- Carries the windings and the field of a two-phase stepper motor (1.8° a step, 1.17 Nm), and is the middle of its housing.
- Rotor inside: 33.88 mm across, 50 teeth, grooves 1.3 wide. The radial gap is 0.06 at its smallest.
- A cap lies flat on each end, 33.5 apart, and centres itself in the bore with a register 1.8 deep.
- Four M3 tie screws run through, on a rectangle of 50.5 × 33 about the axis.
- M4 mounting bolts on a 47.14 square need 8 mm of free width along the corners.
- Each pole takes 24 turns of two 0.57 mm wires over a 0.8 mm liner. The winding needle needs a 2 mm opening.
- Must stay inside a 57 mm square. Dry indoor air.
- 50,000 a year.

The field changes with every step, so the core is built of 67 stamped and interlocked sheets of 0.5 mm electrical steel.

Fifty rotor teeth make a pitch of 7.2°. Eight poles at 45° stand 6.25 pitches apart, so the two phases are a quarter pitch, or 1.8°, out of line. Each pole has six teeth at the rotor's pitch. The narrowest is 0.75 mm, or 1.5 sheets, which still stamps cleanly.

Poles are 5.6 wide. Their flux splits two ways into a yoke of 2.6. The slots end in an octagon, whose slanted sides leave steel for the tie screws. Flutes of radius 4 clear the mounting bolts. Slot mouths are 2 mm for the needle.

The bore is honed to 34 H6 after winding, because it sets the gap and centres both caps. The outside is painted against rust.

The part in CadQuery (millimetres):

```python
"""Stator core. Eight poles with teeth at the rotor's pitch; stock is what the hone takes from the bore."""

import math

import cadquery as cq

SQUARE = 56.4
STACK = 33.5
CORNER_D, CORNER_BLEND, FLUTE_R, FLUTE_BLEND = 66.6, 3, 4, 0.8
HOLE_SQUARE = 47.14
SCREW_X, SCREW_Y = 50.5, 33
SCREW_CLEAR = 3.4
POLES, POLE_TEETH, POLE_W = 8, 6, 5.6
POLE_PITCH = 360 / POLES
BORE_D, SHOE_BACK, YOKE_IN, MOUTH_W, SLOT_R = 34, 19, 25.6, 2, 0.8  # the bore is honed to H6
TEETH = 50
GROOVE_W = 1.3
GROOVE_DEPTH = 0.8
TOOTH_PITCH = 360 / TEETH


def octagon(to_flat):
    return (
        cq.Workplane("XY")
        .transformed(rotate=(0, 0, POLE_PITCH / 2))
        .polygon(POLES, 2 * to_flat / math.cos(math.pi / POLES))
        .extrude(STACK)
    )


def body_outline():
    """The square with its corners fluted for the mounting bolts."""
    flutes = (
        cq.Workplane("XY")
        .polarArray(HOLE_SQUARE / math.sqrt(2), 45, 360, 4)
        .circle(FLUTE_R)
        .extrude(STACK)
    )
    flute_side = HOLE_SQUARE / 2 - FLUTE_R
    return (
        cq.Workplane("XY")
        .rect(SQUARE, SQUARE)
        .extrude(STACK)
        .intersect(cq.Workplane("XY").circle(CORNER_D / 2).extrude(STACK))
        .edges("|Z")
        .fillet(CORNER_BLEND)
        .cut(flutes)
        .edges("|Z")
        .filter(lambda e: min(abs(e.Center().x), abs(e.Center().y)) > flute_side)
        .fillet(FLUTE_BLEND)
    )


def slots():
    """The eight winding slots, without their mouths."""
    poles = (
        cq.Workplane("XY")
        .polarArray(YOKE_IN, 0, 360, POLES)
        .rect(YOKE_IN, POLE_W)
        .extrude(STACK)
    )
    return octagon(YOKE_IN).cut(octagon(SHOE_BACK)).cut(poles).edges("|Z").fillet(SLOT_R)


stock = 0

groove = BORE_D / 2 + GROOVE_DEPTH - GROOVE_W
span = (POLE_TEETH - 2) * TOOTH_PITCH
core = (
    body_outline()
    .cut(slots())
    .faces(">Z")
    .workplane(origin=(0, 0, 0))
    .circle(BORE_D / 2 - stock)
    .cutThruAll()
    .polarArray(SHOE_BACK, POLE_PITCH / 2, 360, POLES)
    .rect(POLE_W, MOUTH_W)
    .cutThruAll()
    .rarray(SCREW_X, SCREW_Y, 2, 2)
    .circle(SCREW_CLEAR / 2)
    .cutThruAll()
)
for pole in range(POLES):
    core = (
        core.polarArray(groove, pole * POLE_PITCH - span / 2, span, POLE_TEETH - 1)
        .slot2D(2 * GROOVE_W, GROOVE_W)
        .cutThruAll()
    )

result = core
```
